A round housing on a robot's elbow ends in a flat face 79 mm across, with a cast hole of about 51 mm in its middle. Close it. Four M4 threads lie on a 64 mm circle, and a gasket squeezed to 0.85 mm goes under the cap.

Two air valves exhaust into the housing. Their air has to leave through a bought silencer with an M5 stud 5 mm long; place it where you like on the cap. The pressure inside stays near atmospheric and the cap bears no other load. Outside there is polishing dust and splashed compound, and sleeves brush past. Quantity: 300 a year.

A plain round lid with one threaded hole is lathe work, in 6061-T6 bar. At 78 mm it stops 0.5 mm inside the housing's edge, so a slightly offset casting still hides it.

The plate is 6 mm thick, which already covers the silencer's 5 mm stud. The M5 thread is at the centre, clear of all four screws. A spigot 47 mm across and 3 mm high finds the cast hole by hand. It has about 2 mm of play all round, because that hole is not machined; the screws do the locating.

The outer edge is rounded to 3 mm for passing sleeves. The rounding starts at a radius of 36 mm, and the M4 button heads end at 35.8 mm, so they still bear on flat metal.

The model, in build123d:

```python
"""Pod cap. Closes the pod under the elbow, and takes the silencer through which the valves exhaust."""

import math
from typing import NamedTuple
from build123d import *

LEAD_IN = 0.5
DRILL_POINT = 140
PITCH = {2.5: 0.45, 3: 0.5, 4: 0.7, 5: 0.8, 6: 1, 10: 1}  # ISO metric coarse, except M10, which is fine
CLEAR = {2.5: 2.9, 3: 3.4, 4: 4.5, 5: 5.5, 6: 6.6}  # ISO 273 medium


def polar(r, angle):
    return (r * math.cos(math.radians(angle)), r * math.sin(math.radians(angle)))


def circle_of(pcd, count, start=0):
    return [polar(pcd / 2, start + 360 * k / count) for k in range(count)]


def top(z, frame=Plane.XY):
    return frame.offset(z)


class Holes(NamedTuple):
    """A pattern of like holes. The normal of face points out of the metal."""
    face: Plane
    at: list
    d: float
    depth: float
    kind: str = "drilled"  # or "tapped", "reamed", "flat", or "sized": reamed to its bottom, in a jig
    head: tuple = None  # counterbore: diameter and depth
    sunk: float = 0  # countersink's diameter

    @property
    def drill(self):
        """Diameter and full depth of the drilled hole."""
        if self.kind == "tapped":
            return round(self.d - PITCH[self.d], 2), self.depth + 2 * PITCH[self.d]
        return (round(self.d - 0.2, 1), self.depth + 1) if self.kind == "reamed" else (self.d, self.depth)

    def places(self, frame, lift=0):
        """Where the screws of these holes bear."""
        return [frame * self.face.location * Pos(x, y, lift - (self.head[1] if self.head else 0)) for x, y in self.at]


POD_R = 41
POD_OPENING = 52
POD_SCREWS_AT, POD_CAP_T = circle_of(64, 4), 6


def outline(corners, plane=Plane.XY):
    """A closed sketch through corners (u, v), or (u, v, radius) where the corner is rounded."""
    points = [c[:2] for c in corners]
    if sum(a[0] * b[1] - b[0] * a[1] for a, b in zip(points, points[1:] + points[:1])) < 0:
        points.reverse()
    with BuildSketch(plane) as sketch:
        Polygon(*points, align=None)
        for corner in corners:
            if len(corner) == 3:
                fillet(sketch.vertices().sort_by_distance((*corner[:2], 0))[0], corner[2])
    return sketch.sketch


def turned(corners, on=Plane.XY):
    """A solid of revolution about the normal of a plane, from the corners (r, z) of its half section."""
    with BuildPart() as part:
        revolve(outline(corners, Plane(on.origin, x_dir=on.x_dir, z_dir=-on.y_dir)), Axis(on.origin, on.z_dir))
    return part.part


def broken(corners, *which, size=LEAD_IN):
    """A half section with a lead-in chamfer at each of the corners numbered."""
    out = []
    for k, corner in enumerate(corners):
        for other in (corners[k - 1], corners[(k + 1) % len(corners)]) if k in which else ():
            far = math.dist(corner[:2], other[:2])
            out.append(tuple(c + (o - c) * size / far for c, o in zip(corner[:2], other)))
        if k not in which:
            out.append(corner)
    return out


def drills(*patterns):
    """The cutters of hole patterns, with their drill points."""
    cutters = []
    for holes in patterns:
        d, depth = holes.drill
        point = 0 if holes.kind == "flat" else d / 2 / math.tan(math.radians(DRILL_POINT / 2))
        mouth = [(holes.d / 2, 0)]
        if holes.head:
            mouth = [(holes.head[0] / 2, 0), (holes.head[0] / 2, -holes.head[1]), (holes.d / 2, -holes.head[1])]
        if holes.sunk:
            mouth = [(holes.sunk / 2, 0), (holes.d / 2, (holes.d - holes.sunk) / 2)]
        step = [(holes.d / 2, -holes.depth), (d / 2, -holes.depth)] if d < holes.d else []
        cutter = turned([(0, 0), *mouth, *step, (d / 2, -depth), (0, -depth - point)])
        cutters += [holes.face.location * Pos(x, y) * cutter for x, y in holes.at]
    return cutters


def frame(size, r, window=None, window_r=0, at=(0, 0)):
    with BuildSketch() as sketch:
        RectangleRounded(*size[:2], r)
        if window:
            with Locations(at):
                RectangleRounded(*window, window_r, mode=Mode.SUBTRACT)
    return sketch.sketch


POD_CAP_SECTION = broken([(0, -3), (POD_OPENING / 2 - 2.5, -3), (POD_OPENING / 2 - 2.5, 0), (POD_R - 2, 0), (POD_R - 2, POD_CAP_T, 3), (0, POD_CAP_T)], 1)
POD_CAP_HOLES = [Holes(top(POD_CAP_T), POD_SCREWS_AT, CLEAR[4], POD_CAP_T + 0.5), Holes(top(POD_CAP_T), [(0, 0)], 5, POD_CAP_T + 5, "tapped")]

with BuildPart() as part:
    add(turned(POD_CAP_SECTION))
    add(drills(*POD_CAP_HOLES), mode=Mode.SUBTRACT)

result = part.part
```
